- Floor of a wafer robot's turning head, in cleanroom air; 300 a year.
- Datum: turning axis, underside z 0; shoulders at x ±67 mm.
- Below: drum, bore Ø100, flange Ø120, six M4 on Ø110 from 30°.
- Above: cover, 280 × 146 mm with round ends, 6 mm wall, on a foam strip 3.5 × 1.5 mm.
- Each shoulder: reducer stand Ø104; on radius 47, M4 at ±20° and ±95°, Ø4 dowels at ±70° from outward.
- Inside each stand: Ø24 vacuum stem, seat z 5, pilot Ø6, M2.5 screws 8.5 mm either side along x; its hose leaves sideways.
- Two 40 mm square motors hang through at x ±23.9, their sockets reaching 29 mm in y; M4 at y ±34 hold their plates.
- Hose grommets for Ø8 holes at (0, ±43).
- Jig for setting the arms true: Ø5 hole in the +y edge, at x −78.5, z 7.
- Torque: an estimated 97 N m at the drum, 34 N m at each shoulder.

Both arms take their position from this plate, so the dowel holes for the two reducer stands are reamed in one set-up. It is milled from 6061-T6 and anodised, with the cover's outline of 280 × 146 mm.

The thickness is 11.5 mm. The stands' M4 threads are 8 mm deep and their drillings end 1.1 mm above the underside, so they open no path for air.

One window, 100 mm long and 60 mm wide, lets both motors hang into the drum. It passes their sockets with 1 mm to spare and leaves a land at each side for the motor plates.

Each vacuum stem lies in a pocket 26 mm wide that runs on sideways for its hose. The pocket's floor is 5 mm thick and takes the stem's screws from below.

A recess 1 mm deep centres the drum's flange. On top, a 1 mm groove under the cover's wall holds the 1.5 mm foam. The cover squeezes it by a third before metal meets metal.

The model, in CadQuery:

```python
"""Turret plate."""

import math
import cadquery as cq

SHOULDER_X = 67
PIN_GRIP = 0.02
ARM_DOWEL_D, ARM_DOWEL_SUNK = 4, 6  # ISO 2338, in turret and arms
GASKET_SEAT = 1
GASKET_W = 3.5
GASKET_PLAY = 0.25
PITCH = {2: 0.4, 2.5: 0.45, 3: 0.5, 4: 0.7, 5: 0.8, 6: 1, 8: 1.25}
CLEAR = {2: 2.4, 2.5: 2.9, 3: 3.4, 4: 4.5, 5: 5.5, 6: 6.6, 8: 9}
HEAD_BORE = {3: 6.2, 4: 7.6, 5: 9.5, 6: 11}


def polar(radius, angles):
    return [(radius * math.cos(math.radians(a)), radius * math.sin(math.radians(a))) for a in angles]


def circle_of(pcd, count, start=0):
    return polar(pcd / 2, [start + 360 * k / count for k in range(count)])


DRUM_BORE = 100
DRUM_FLANGE_D = 120
DRUM_SCREWS = circle_of(110, 6, 30)
TURRET_Z = 520
TURRET_R = 73
TURRET_PLATE_T = 11.5
TURRET_SEAM = 0.5
TURRET_GASKET = 2.25
REGISTER = 1
JIG_HOLE = (-78.5, 7)
REACH_CENTRES = 43.1
REACH_SLOTS = [(-REACH_CENTRES, -34), (-REACH_CENTRES, 34)]  # from a shoulder
MOTOR_WINDOW, HOSE_HOLE_D, HOSE_HOLES = 60, 8, [(0, -43), (0, 43)]
STAND_SCREWS = polar(47, [-20, 20, -95, 95])
STAND_DOWELS = polar(47, [-70, 70])
LINK_Z = 585
LINK_DECK = 30.5
PIPE_L = 79.5
STEM_D = 24
STEM_T = 6
STEM_SCREWS = [(-8.5, 0), (8.5, 0)]
STEM_PILOT_D = 6
STEM_PILOT_SEAT = 1.8


def on_sides(points):
    """Points given from a shoulder, for the lower hand's arm and the upper hand's arm."""
    return [(side * (SHOULDER_X + x), side * y) for side in (-1, 1) for x, y in points]


def drill(places, d, depth):
    """Drills with a point, sunk from the places on a workplane."""
    bit = (
        cq.Workplane("XZ")
        .polyline([(0, 0), (d / 2, 0), (d / 2, -depth), (0, -depth - 0.3 * d)])
        .close()
        .revolve(360, (0, 0, 0), (0, 1, 0))
        .val()
    )
    return places.eachpoint(lambda place: bit.moved(place), True)


def turret_outline(workplane, inset=0):
    width = 2 * (TURRET_R - inset)
    return workplane.slot2D(2 * SHOULDER_X + width, width)


def turret_opening(workplane, grown):
    return turret_outline(workplane, TURRET_GASKET + GASKET_W - grown)


STEM_Z = LINK_Z + LINK_DECK - PIPE_L - 5 - STEM_T - TURRET_Z  # floor of the shoulder stem's pocket
DRUM_SINK = 4.5

top = TURRET_PLATE_T
bottom_plane = cq.Workplane("XY")
top_plane = cq.Workplane("XY", origin=(0, 0, top))
stem_plane = cq.Workplane("XY", origin=(0, 0, STEM_Z))
register_plane = cq.Workplane(cq.Plane(origin=(0, 0, REGISTER), xDir=(1, 0, 0), normal=(0, 0, -1)))
jig_plane = cq.Workplane(
    cq.Plane(origin=(JIG_HOLE[0], TURRET_R, JIG_HOLE[1]), xDir=(1, 0, 0), normal=(0, 1, 0))
)

plate = turret_outline(cq.Workplane("XY")).extrude(top)
plate = plate.faces("<Z or >Z").edges().chamfer(TURRET_SEAM)
plate = plate.cut(drill(jig_plane.pushPoints([(0, 0)]), 5, 10))
plate = plate.copyWorkplane(bottom_plane).circle(DRUM_FLANGE_D / 2).cutBlind(REGISTER)

# gasket groove
groove = turret_opening(top_plane, GASKET_W + GASKET_PLAY).extrude(-GASKET_SEAT)
groove = groove.cut(turret_opening(top_plane, -GASKET_PLAY).extrude(-GASKET_SEAT))
plate = plate.cut(groove)

# motor window
window_y = MOTOR_WINDOW / 2
window_x = math.sqrt((DRUM_BORE / 2) ** 2 - window_y**2)
window = (
    cq.Workplane("XY")
    .moveTo(-window_x, -window_y)
    .lineTo(window_x, -window_y)
    .threePointArc((DRUM_BORE / 2, 0), (window_x, window_y))
    .lineTo(-window_x, window_y)
    .threePointArc((-DRUM_BORE / 2, 0), (-window_x, -window_y))
    .close()
    .extrude(top)
    .edges("|Z")
    .fillet(5)
)
plate = plate.cut(window)

plate = plate.copyWorkplane(top_plane).pushPoints(HOSE_HOLES).hole(HOSE_HOLE_D)
plate = plate.copyWorkplane(top_plane).pushPoints(DRUM_SCREWS).cboreHole(CLEAR[4], HEAD_BORE[4], DRUM_SINK)

# shoulder stems: pocket, pilot seat and screws from below
plate = (
    plate.copyWorkplane(top_plane)
    .pushPoints(on_sides([(0, STEM_D / 2)]))
    .slot2D(2 * STEM_D + 2, STEM_D + 2, 90)
    .cutBlind(STEM_Z - top)
)
plate = plate.copyWorkplane(stem_plane).pushPoints(on_sides([(0, 0)])).hole(STEM_PILOT_D, STEM_PILOT_SEAT)
plate = (
    plate.copyWorkplane(register_plane)
    .pushPoints(on_sides(STEM_SCREWS))
    .cskHole(CLEAR[2.5], 2.24 * 2.5, 90)  # for ISO 10642 heads, 2.24 d across
)
plate = (
    plate.copyWorkplane(bottom_plane)
    .pushPoints(on_sides(STEM_SCREWS))
    .circle(HEAD_BORE[3] / 2)
    .cutBlind(REGISTER)
)

# blind M4 threads, their cores drilled two pitches further
stand_screws = on_sides(STAND_SCREWS)
plate = plate.cut(drill(top_plane.pushPoints(stand_screws), 4 - PITCH[4], 8 + 2 * PITCH[4]))
plate = plate.copyWorkplane(top_plane).pushPoints(stand_screws).hole(4, 8)

# reamed for the pressed ends of the dowels
plate = plate.cut(
    drill(top_plane.pushPoints(on_sides(STAND_DOWELS)), ARM_DOWEL_D - PIN_GRIP, ARM_DOWEL_SUNK + 1)
)

plate = plate.copyWorkplane(top_plane).pushPoints(on_sides(REACH_SLOTS)).hole(4)

result = plate
```
